This is the piece between shoulder and elbow of a small wooden figure that holds its pose by friction. Positions run along the arm from the shoulder's centre.

- Shoulder ball at 0: 12.6 mm across, on a neck 9.2 mm across.
- Elbow ball at 32 mm: 9.6 mm across, on a neck 6.8 mm across.
- A stretched spring, 3.5 mm outside, runs along the axis and draws both balls against this piece with 6.7 N. It must not rub.
- Each ball must be free to bend at least 80 degrees either way, and to turn about the arm's axis.
- The shoulder must hold 5 N mm.
- It should look like an arm, and it is handled all the time.

We need 200,000 a year.

The piece is a strut between two balls, so I make it a bored maple barrel with a spherical cup at each end. It is turned from dowel with the grain along the arm. The 4 mm bore gives the spring 0.5 mm of clearance on the diameter.

The rims decide how far the joints bend. At the shoulder the rim stands 5.1 mm from the ball's centre and is 9.6 mm across; it swings to 96 degrees before it meets the ball's neck. At the elbow it stands 3.6 mm off and is 8.4 mm across, which gives 92 degrees. Both are rounded by 0.5 mm, so they neither chip nor feel sharp.

Friction of 0.3 gives 0.3 × 6.7 × 6.3 = 12.7 N mm at the shoulder.

Two plain arcs swell the outline to 12.4 mm, 13.5 mm below the shoulder, which gives the look of muscle and is simple to turn.

The part in FreeCAD (millimetres):

```python
"""Upper arm."""

from math import sqrt
import FreeCAD as App
import Part
from FreeCAD import Vector

edge = 0.5  # rounding of the rims
shoulder_r = 6.3
elbow_r = 4.8
arm_l = 32
top, belly, foot = Vector(4.8, 0, 5.1), Vector(6.2, 0, 13.5), Vector(4.2, 0, arm_l - 3.6)
limb_bore_d = 4


def bow(point, crest):
    """Radius of the arc through point that runs parallel to the axis at crest."""
    return point.distanceToPoint(crest) ** 2 / (2 * (crest.x - point.x))


def bow_middle(point, crest):
    """The point of that arc halfway up between point and crest."""
    r = bow(point, crest)
    rise = (crest.z - point.z) / 2
    return Vector(crest.x - r + sqrt(r * r - rise * rise), 0, crest.z - rise)


def rim(point, crest):
    """Start, middle and end of the rounding at point, from the flat end to the arc."""
    r = bow(point, crest)
    hub = Vector(crest.x - r, 0, crest.z)
    out = Vector(0, 0, 1 if point.z > crest.z else -1)
    z = point.z - edge * out.z
    centre = Vector(hub.x + sqrt((r - edge) ** 2 - (z - hub.z) ** 2), 0, z)
    side = (centre - hub).normalize()
    middle = (out + side).normalize()
    return [centre + direction * edge for direction in (out, middle, side)]


top_rim = rim(top, belly)
foot_rim = rim(foot, belly)
axis_top = Vector(0, 0, top.z)
axis_foot = Vector(0, 0, foot.z)

half_section = Part.Face(Part.Wire([
    Part.LineSegment(axis_top, top_rim[0]).toShape(),
    Part.Arc(top_rim[0], top_rim[1], top_rim[2]).toShape(),
    Part.Arc(top_rim[2], bow_middle(top, belly), belly).toShape(),
    Part.Arc(belly, bow_middle(foot, belly), foot_rim[2]).toShape(),
    Part.Arc(foot_rim[2], foot_rim[1], foot_rim[0]).toShape(),
    Part.LineSegment(foot_rim[0], axis_foot).toShape(),
    Part.LineSegment(axis_foot, axis_top).toShape(),
]))

barrel = half_section.revolve(Vector(0, 0, 0), Vector(0, 0, 1), 360)

# A bored barrel. Each end is cupped for its ball
result = (
    barrel
    .cut(Part.makeCylinder(limb_bore_d / 2, arm_l))
    .cut(Part.makeSphere(shoulder_r))
    .cut(Part.makeSphere(elbow_r, Vector(0, 0, arm_l)))
)
Part.show(result)
```
